This collar leads the 4 mm supply cord, which has a TPE jacket, of a window cleaning robot out through its shell and passes pulls on the cord to the housing. Heights count from the inner end of the shell's hole: the hole is 7.4 mm wide there and 7.3 mm at the outer skin, 7 mm higher, where the skin slopes by 22 degrees. Directly below the hole lies a forked plate, 2 mm thick, whose 5.25 mm slot, open toward the low side of the skin's slope and round at its other end, must hold the collar against pulling, pushing and turning. Cord and collar go in from outside, inner end first. The cord may be pulled outward with 60 N, and it flexes in damp air whenever the robot moves. We need 60,000 a year.

The collar has to enter through the hole that it later fills, so no part of it may be wider than 7.2 mm. It is moulded in TPE directly onto the cord, which lies in the mould's parting face, so the pull passes from jacket to collar without a separate grip.

A groove 2 mm high leaves a neck for the fork. The neck is 5.2 mm across two flats, which stop it turning, and round on one side to suit the slot's end. Below it a head 3 mm high stays behind the plate. The head's shoulder measures about 13 mm², so 60 N presses it with 4.6 MPa. That is a lot for a soft material, and so is the 0.6 mm left beside the cord at the flats; a pull test must confirm both.

Outside the shell the collar runs on as a sleeve round the cord. A collar that ended 0.5 mm above the skin would leave the cord unguarded where it flexes: the cord could bend sharply at the collar's mouth, and its strands would tire there first. The full width therefore ends 0.5 mm above the high side of the hole's mouth, and from there the sleeve is 20 mm long, which is five times the cord's diameter. It tapers from 7.2 to 5 mm, so that it yields more and more toward its tip. The head's inner edge is rounded by 0.5 mm to enter the hole easily.

The model, in CadQuery:

```python
"""Cord collar. About the top of its neck, which lies at the inner end of the shell's hole; CORD_Z and COLLAR_SEAT_Z count from the window's glass. No part of it is wider than the shell's hole, which it enters from outside."""

import math
import cadquery as cq

PLATE = 2  # the forked plate's thickness, and so the groove's height
CORD_Z = 64.5
CORD_TILT = 22
CORD_D = 4
COLLAR_D = 7.2
COLLAR_SEAT_Z, COLLAR_NECK, COLLAR_HEAD = 57.5, 5.2, 3  # the clamp forks the collar's neck
SLEEVE_LONG, SLEEVE_TIP_D = 5 * CORD_D, 5  # the cord's bend relief
SLEEVE_FOOT = CORD_Z - COLLAR_SEAT_Z + COLLAR_D / 2 * math.tan(math.radians(CORD_TILT)) + 0.5  # just above the high side of the hole's mouth


def collar_neck(more):
    """Round toward +y, the high side of the skin's slope, with two flats that key it in the clamp."""
    width = COLLAR_NECK + more
    return cq.Workplane("XY").center(0, -COLLAR_D / 2).slot2D(COLLAR_D + width, width, 90)


groove = cq.Workplane("XY").circle(COLLAR_D).extrude(-PLATE).cut(collar_neck(0).extrude(-PLATE))

collar = (
    cq.Workplane("XZ")
    .polyline([
        (0, -PLATE - COLLAR_HEAD),
        (COLLAR_D / 2, -PLATE - COLLAR_HEAD),
        (COLLAR_D / 2, SLEEVE_FOOT),
        (SLEEVE_TIP_D / 2, SLEEVE_FOOT + SLEEVE_LONG),  # sleeve
        (0, SLEEVE_FOOT + SLEEVE_LONG),
    ])
    .close()
    .revolve(360, (0, 0), (0, 1))
    .faces("<Z").edges().fillet(0.5)
    .cut(groove)
    .cut(cq.Workplane("XY").circle(CORD_D / 2).extrude(40, both=True))
)

result = collar
```
